- Closes the front of a battery's contact housing on an underwater vehicle. It keeps two sliding latches in their guides and takes the battery's pull from them.
- Datum: middle of the housing; y toward the hull.
- Housing: opening of 53.9 x 44.9 mm with 18.5 mm corner radii. The guides' tops lie 3.3 mm below its rim, which the battery's end touches.
- Screw posts for 2.2 mm screws at x 0, y ±18.2.
- Two battery pins with 6 mm heads pass at x ±13.5, y 7.
- The battery's socket, 41 x 12 mm with round ends, enters at y -8.
- Latch spring: 5 mm across and 16 mm long, lying across at y 7, its top 1.2 mm above the guides.
- Pull: 50 N outward, through the latches beside the pins. Floods with sea water; 2,000 a year.

Between the guides and the battery there are 3.3 mm, so the plate is 3 mm thick and stays 0.3 mm clear of the battery. The two screws are countersunk for the same reason.

It has 7 mm holes for the pins, small enough that the latches bear on the plate right beside the load. A window of 42.6 x 13.6 mm passes the socket with 0.8 mm round it. A pocket 1.3 mm deep in the back clears the spring.

The window leaves two side strips about 5 mm wide. The lower screw carries some 15 N of the 50 N, which bends the strips to roughly 15 × 10 / 15 = 10 MPa. Glass-filled nylon takes that easily.

It is a plain moulding, parted at the back face, with the pocket formed by the core. Screws rather than glue let the latches be cleaned of sand.

The model, in FreeCAD:

```python
"""Cup face. Covers the latches and takes their pull."""

import FreeCAD as App
import Part
from FreeCAD import Vector

SIDES = (1, -1)
DOWN = Vector(0, 0, -1)
CLEAR = {2: 2.4, 2.2: 2.5, 2.5: 2.9, 2.9: 3.3, 3: 3.4, 4: 4.5}  # ISO 273 medium, but for 2.2 and 2.9: thread-forming screws, which it doesn't list
PACK_W = 57
PACK_H = 48
PACK_R = 20
PIN_Y = -8
SOCKET_BLOCK = (38, 9)
SOCKET_FLANGE = 1.5
CUP_WALL = 2.5
CARRIER_T = 3
LATCH_Y = 7
LATCH_T = 2.5
LATCH_PLAY = 0.2
FACE_SCREW_Y = 18.2
BARB_X = 13.5
BARB_D = 6
SPRING_L = 16
SPRING_D = 5


def rounded_block(w, h, r, t):
    block = Part.makeBox(w, h, t, Vector(-w / 2, -h / 2, 0))
    corners = [e for e in block.Edges if e.BoundBox.ZLength > t / 2]
    return block.makeFillet(r, corners)


def slot(w, h, y, z=0):
    r = h / 2
    x = w / 2 - r
    edges = [
        Part.LineSegment(Vector(-x, y - r, z), Vector(x, y - r, z)).toShape(),
        Part.Arc(Vector(x, y - r, z), Vector(x + r, y, z), Vector(x, y + r, z)).toShape(),
        Part.LineSegment(Vector(x, y + r, z), Vector(-x, y + r, z)).toShape(),
        Part.Arc(Vector(-x, y + r, z), Vector(-x - r, y, z), Vector(-x, y - r, z)).toShape(),
    ]
    return Part.Face(Part.Wire(edges))


def pack_block(grow, t):
    return rounded_block(PACK_W + 2 * grow, PACK_H + 2 * grow, PACK_R + grow, t)


def socket_outline(grow=0, z=0):
    return slot(SOCKET_BLOCK[0] + 2 * grow, SOCKET_BLOCK[1] + 2 * grow, PIN_Y, z)


GUIDE_H = LATCH_T + LATCH_PLAY
FACE_SCREWS = [(0, k * FACE_SCREW_Y) for k in SIDES]

face = pack_block(0.88 - CUP_WALL, CARRIER_T)

cuts = [socket_outline(SOCKET_FLANGE + 0.8, -1).extrude(Vector(0, 0, CARRIER_T + 2))]
for s in SIDES:
    cuts.append(Part.makeCylinder((BARB_D + 1) / 2, CARRIER_T + 2, Vector(s * BARB_X, LATCH_Y, -1)))

length, width, height = SPRING_L + 0.4, SPRING_D + 0.4, SPRING_D + 0.3
cuts.append(Part.makeBox(length, width, height, Vector(-length / 2, LATCH_Y - width / 2, -GUIDE_H / 2 - height / 2)))

sink = 4.3
for x, y in FACE_SCREWS:
    cuts.append(Part.makeCylinder(CLEAR[2.2] / 2, CARRIER_T + 2, Vector(x, y, CARRIER_T + 1), DOWN))
    cuts.append(Part.makeCone(sink / 2 + 0.5, 0, sink / 2 + 0.5, Vector(x, y, CARRIER_T + 0.5), DOWN))

for tool in cuts:
    face = face.cut(tool)

result = face.removeSplitter()
Part.show(result)
```
